An outdoor socket needs a part that holds its connector and gives the lid's seal something to close on. Measured from the wall face, Z outward, the connector (36.5 x 16 x 48 mm) has its face at Z 9 and is fixed by two 3.5 mm vertical pins at Z −12 and −31; a plug hood up to 37 x 16 mm enters to Z −5.7. The part is welded, watertight, into a PA6 base from the front: a pocket of 52 x 45.8 mm with its seat at Z 4.4, an oval step of 49.5 x 42.5 mm (corner radius 17.75) down to Z 2.2, then a round-ended hole of 47.8 x 21.2 mm. Screw heads of 6.6 mm stand at 44 x 40 mm. The seal lands at Z 10.5 on an oval of 40.8 x 33.8 mm, corner radius 13.4. Plug loads reach 200 N both ways; 20,000 are made yearly.

PA6 welds to the PA6 base, and injection moulding forms plate, collar and sleeve together. The mould parts under the plate, so no parting line crosses the sealing rim.

The plate is scalloped round the screw heads. Under it a shear bead, 0.25 mm oversize all round, melts into the base's step over 1.5 mm. That gives about 230 mm² of weld, or 0.9 MPa at 200 N. A short pilot below the bead centres the part before it melts.

The collar carries a bead 0.8 mm wide, so the seal meets a narrow line. The window is 37.6 x 17 mm at the floor and tapers gently to hold the connector near its rear.

From 3 mm behind the wall face only an upper and a lower sleeve wall remain, up to 32 mm wide; the open sides clear the connector's grip ribs. At the rear pin the walls are 1.6 mm thick: 50 N / (3.5 x 1.6) = 9 MPa.

CAD program (CadQuery, mm):

```python
"""Carrier."""

import math

import cadquery as cq

WIDTH = 60.3
HEIGHT = 68
FLANGE = 5
WALL = 2
DRAFT = 1
PLAY = 0.2
SCREW_PITCH = (44, 40)
PRESS = 0.1  # the holes are this much smaller than the pins, whose knurls add 0.2 more over their crests
OVAL = (14, 7)
COLLAR_R, COLLAR_T, COLLAR_Z, BEAD_W, BEAD_H = 13.4, 1.9, 10.5, 0.8, 0.3
PLATE, PLATE_R, PLATE_Z, SEAT_Z, SCALLOP_R = (51.6, 45.4), 19, 6.2, 4.4, 4
NECK = (47.4, 20.8)
SPIGOT_L = 3
SLEEVE_L, SLEEVE_W, NECK_Z = 39, 32, 3.4
WINDOW, WINDOW_R = (37.6, 17), 1.4  # takes the hoods of plugs up to 37 wide
WELD_R, WELD_W, WELD_H, WELD_BITE = 17.75, 1.2, 1.5, 0.25  # a shear joint, whose bite melts as it is welded
PILOT_H, PILOT_PLAY = 0.5, 0.05  # centres the carrier before the bite touches
STEP_Z = SEAT_Z - WELD_H - PILOT_H - PLAY
PLUG_L = 48
FACE_Z = PLUG_L - SLEEVE_L
RETAINER_D = 3.5
RETAINER_AT = (21, 40)


def level(z):
    return cq.Workplane("XY", origin=(0, 0, z))


def slope(length, draft):
    return length * math.tan(math.radians(draft))


def rounded(width, height, radius):
    return cq.Sketch().rect(width, height).vertices().fillet(radius)


def plate_outline():
    """The carrier's plate, scalloped round the screw heads."""
    return (
        rounded(*PLATE, PLATE_R)
        .reset()
        .rarray(*SCREW_PITCH, 2, 2)
        .circle(SCALLOP_R, mode="s")
        .reset()
        .vertices()
        .filter(lambda v: abs(v.X) > 10 and abs(v.Y) > 10)
        .fillet(3)
        .reset()
    )


def oval(radius):
    return rounded(OVAL[0] + 2 * radius, OVAL[1] + 2 * radius, radius)


def oval_wall(radius, thickness, z, height, draft):
    """An oval wall with its root at z, which thins toward its rim."""
    rim = cq.Location((0, 0, height))
    outer, inner = radius + thickness / 2, radius - thickness / 2
    lean = slope(height, draft)
    wall = level(z).placeSketch(oval(outer), oval(outer - lean).moved(rim)).loft()
    return wall.cut(level(z).placeSketch(oval(inner), oval(inner + lean).moved(rim)).loft())


def connector_room():
    """The tapered way through the carrier for the connector and the plug's hood."""
    depth = FLANGE + SLEEVE_L
    lean = slope(depth, DRAFT / 2)
    end = rounded(WINDOW[0] - 2 * lean, WINDOW[1] - 2 * lean, WINDOW_R - lean)
    return (
        level(FLANGE)
        .placeSketch(rounded(*WINDOW, WINDOW_R), end.moved(cq.Location((0, 0, -depth))))
        .loft()
    )


# Plate, and under it the shear joint with its lead-in and pilot, which is welded ultrasonically
carrier = (
    level(SEAT_Z)
    .placeSketch(plate_outline())
    .extrude(PLATE_Z - SEAT_Z)
    .faces(">Z")
    .edges()
    .fillet(0.4)
)
weld_z = SEAT_Z - WELD_H - PLAY / 2
joint = (
    level(weld_z)
    .placeSketch(oval(WELD_R + WELD_BITE))
    .extrude(SEAT_Z - weld_z)
    .faces("<Z")
    .edges()
    .chamfer(WELD_BITE + PILOT_PLAY)
)
pilot = level(weld_z - PILOT_H).placeSketch(oval(WELD_R - PILOT_PLAY)).extrude(PILOT_H)
recess = (
    level(STEP_Z)
    .placeSketch(oval(WELD_R - WELD_W))
    .extrude(NECK_Z - STEP_Z)
    .intersect(level(STEP_Z).rect(NECK[0] - 2 * WELD_W, HEIGHT).extrude(NECK_Z - STEP_Z))
)
carrier = carrier.union(joint).union(pilot).cut(recess)

# Recessed floor, and the collar with the sealing bead on its rim
carrier = (
    carrier.cut(level(FLANGE).placeSketch(oval(COLLAR_R)).extrude(WALL))
    .union(oval_wall(COLLAR_R, COLLAR_T, FLANGE, COLLAR_Z - BEAD_H - FLANGE, 2 * DRAFT))
    .faces(">Z")
    .edges()
    .fillet(0.25)
)
bead = (
    level(COLLAR_Z - BEAD_H)
    .placeSketch(oval(COLLAR_R + BEAD_W / 2))
    .extrude(BEAD_H)
    .cut(level(COLLAR_Z - BEAD_H).placeSketch(oval(COLLAR_R - BEAD_W / 2)).extrude(BEAD_H))
)
carrier = carrier.union(bead).faces(">Z").edges().fillet(0.25)

# Cored neck, and the sleeve whose open sides clear the connector's grip ribs
neck_l = NECK_Z + SLEEVE_L
neck_lean = slope(neck_l, DRAFT)
neck = (
    level(NECK_Z)
    .slot2D(*NECK)
    .workplane(offset=-neck_l)
    .slot2D(NECK[0] - 2 * neck_lean, NECK[1] - 2 * neck_lean)
    .loft()
)
sides = (
    cq.Workplane("XZ")
    .polyline(
        [
            (SLEEVE_W / 2, -SPIGOT_L),
            (WIDTH, -SPIGOT_L),
            (WIDTH, -SPIGOT_L - SLEEVE_L),
            (SLEEVE_W / 2 - slope(SLEEVE_L, DRAFT), -SPIGOT_L - SLEEVE_L),
        ]
    )
    .close()
    .extrude(HEIGHT / 2, both=True)
    .mirror("YZ", union=True)
)
carrier = carrier.union(neck).cut(sides).cut(connector_room())

# Each pocket is drawn through the centres of its corner radii and offset by them
corner_r = 0.5
pocket_l = NECK_Z + SPIGOT_L
arc_x = (NECK[0] - NECK[1]) / 2
arc_r = (NECK[1] - 2.8) / 2 - corner_r
pocket_x = (WINDOW[0] + 2.4) / 2 + corner_r
pocket_y = 1.2 / 2 + corner_r
low = math.asin(pocket_y / arc_r)
high = math.acos((pocket_x - arc_x) / arc_r)


def on_arc(angle):
    return (arc_x + arc_r * math.cos(angle), arc_r * math.sin(angle))


core = (
    level(NECK_Z)
    .moveTo(pocket_x, pocket_y)
    .lineTo(*on_arc(low))
    .threePointArc(on_arc((low + high) / 2), on_arc(high))
    .close()
    .val()
)
root = core.offset2D(corner_r)[0]
mouth = core.offset2D(corner_r + slope(pocket_l, DRAFT))[0].moved(cq.Location((0, 0, -pocket_l)))
pockets = (
    cq.Workplane(obj=cq.Solid.makeLoft([root, mouth], True))
    .mirror("YZ", union=True)
    .mirror("XZ", union=True)
)
retainers = (
    cq.Workplane("XZ")
    .pushPoints([(0, FACE_Z - depth) for depth in RETAINER_AT])
    .circle((RETAINER_D - PRESS) / 2)
    .extrude(HEIGHT / 2, both=True)
)

result = carrier.cut(pockets).cut(retainers)
```
